I need the key that a thumb presses to start our floor robot. It sits in the lid and works a switch on the board below. Measure depths from the outer face of the lid's glass.

The key moves in a round bore of 19.2 mm, which runs from 1.2 to 6.4 mm deep. Below that the lid is open. The switch has a plunger 3.8 mm square on the same axis. Its end is 9.1 mm deep and its shoulder, 7 mm across, is 12.1 mm deep. The switch's body is 12 mm square and starts at 12.9 mm. Travel is 0.3 mm.

The key mustn't stand above the glass, and it mustn't fall out of the lid if it comes off the plunger. It's used indoors, with damp fingers at times. We need 100,000 a year.

The key has to reach from the lid down to the plunger, slide freely and stay captive. I mould it in ABS as a hollow cap with a central post.

The cap is 18 mm across, which leaves 0.6 mm all round in the bore. Its top lies 0.8 mm below the glass. A 22 mm flange starts at 6.7 mm, 0.3 mm under the lid, and overlaps the bore's edge by 1.4 mm, so the cap can't come out.

The post ends at 11.6 mm, 0.5 mm short of the switch's shoulder, so the key seats on the plunger's end and not on the shoulder. Its socket is 3.77 mm square and 2.5 mm deep, for a press fit of 0.03 mm on the plunger. The hole carries on behind the socket up to the top, and a rib 0.8 mm thick across it, ending at 9.1 mm, takes the thumb's push.

The post is cored, so the top stays 1.7 mm thick inside it. The post's own wall matters too: anything over about 60% of the top's thickness, 1.0 mm, leaves a sink mark on the face. A round post of 7 mm with a 3.4 mm hole behind the socket would be 1.9 mm thick where it meets the top, and would leave a ring. So the post is square like its socket, 5.5 mm outside at its end, with corners rounded by 1 mm. With half a degree of draft on each face above the socket and outside, the wall is 0.87 mm at the post's end and 1.0 mm at the top, where the rib is 0.9 mm thick. The gate is on the flange, out of sight.

The part in CadQuery (millimetres):

```python
"""Start button."""

import cadquery as cq

BUTTON_D = 18
BUTTON_FLANGE = (22, 6.7, 7.9)
TACT = (12, 3.5, 7.3)
BOARD_Z = 18
BOARD_T = 1.6


def make_start_button():
    """A key cap on the stem of the start switch, sunk in the face and captive by its flange."""
    r, stem, (flange, z0, z1) = BUTTON_D / 2, BOARD_Z - BOARD_T - TACT[2], BUTTON_FLANGE
    cap = (
        cq.Workplane("XZ")
        .polyline([(0, 0.8), (r - 0.1, 0.8), (r, z0), (flange / 2, z0), (flange / 2, z1), (r - 1.5, z1), (r - 1.6, 2.5), (0, 2.5)])
        .close()
        .revolve(360, (0, 0, 0), (0, 1, 0))
        .faces("<Z")
        .edges()
        .fillet(1)
    )
    # a post with a thin wall, which leaves no sink mark on the face
    post = (
        cq.Workplane("YX", origin=(0, 0, stem + 2.5))
        .placeSketch(cq.Sketch().rect(5.5, 5.5).vertices().fillet(1))
        .extrude(stem, taper=-0.5)
    )
    socket = cq.Workplane("YX", origin=(0, 0, stem + 2.5)).rect(3.77, 3.77).extrude(2.5)
    # the rib between them takes the thumb's push
    slots = (
        cq.Workplane("YX", origin=(0, 0, stem))
        .pushPoints([(0, -1.1425), (0, 1.1425)])
        .rect(3.77, 1.485)
        .extrude(stem - 2.5, taper=0.5)
    )
    return cap.union(post).cut(socket).cut(slots)


result = make_start_button()
```
